A robot's towing arm is a parallelogram of two links. The lower one also takes the lifting actuator's thrust, and hides the arm's leads. Design its body, between the two pivots.

- Pivots: level cross axes 400 mm apart. Each turns in a steel sleeve, 32 mm outside and 73 mm long, which the body must hold.
- The body moves between cheeks 76 mm apart.
- Actuator: its bracket stands on the top face, 222 mm from the inner pivot. It pushes with up to 3,000 N, at most 16° off the link's line, 30 mm above that line.
- A trolley caught sideways puts up to 950 N across the outer pivot.
- Three 4.5 mm leads with 10 mm plugs enter from above at 38 mm from the inner pivot. One leaves at 192 mm, two at 350 mm. Edges must not chafe them.
- Indoors; 100 a year.

Leads inside and a push from the side both ask for a closed hollow section. I use S235 box tube, 60 x 30 x 3 mm, laid flat. It leaves 8 mm to each cheek and gives the actuator's bracket a wide top to stand on.

The side load governs: 950 N x 400 mm on a section modulus of 7,130 mm³, rounded corners allowed for, is 53 MPa. The actuator bends the link the other way with at most 130 N m, about 28 MPa in the full section and 34 MPa at the nearest lead hole.

The tube is sawn to 390 mm. Both ends are then coped to 32 mm, so that they wrap round the sleeves and give a long weld.

Three 22 mm holes in the top wall, at 38, 192 and 350 mm from the inner pivot, take rubber grommets and still pass the plugs. They lie on the middle line, where they cost almost nothing in sideways strength.

CAD program (CadQuery, mm):

```python
"""Lower link. The origin is midway between the pivots: the inner one is at x = -200, and the top face looks to +z."""

import cadquery as cq

SIDES = (-1, 1)
GROMMET_HOLE = 22
TUBE_WALL = 3
TUBE_R = 4
LINK_L = 400
LINK_W = 60
LINK_H = 30
LINK_BOSS_D = 32
LINK_WAYS = (38, 192, 350)


def box_tube(w, h, wall, r, length):
    """A sawn length of box section along x, about the origin."""
    bore = cq.Workplane("XY").box(length, w - 2 * wall, h - 2 * wall).edges("|X").fillet(r - wall)
    return cq.Workplane("XY").box(length, w, h).edges("|X").fillet(r).cut(bore)


LINK_SAWN = LINK_L - 10
LINK_BOSSES = [(s * LINK_L / 2, 0) for s in SIDES]


def coped_link():
    bosses = cq.Workplane("XZ").pushPoints(LINK_BOSSES).circle(LINK_BOSS_D / 2).extrude(LINK_W, both=True)
    return box_tube(LINK_W, LINK_H, TUBE_WALL, TUBE_R, LINK_SAWN).cut(bosses)


grommet_holes = (
    cq.Workplane("XY", origin=(0, 0, LINK_H / 2))
    .pushPoints([(s - LINK_L / 2, 0) for s in LINK_WAYS])
    .circle(GROMMET_HOLE / 2)
    .extrude(-TUBE_WALL)
)
link = coped_link().cut(grommet_holes)

result = link
```
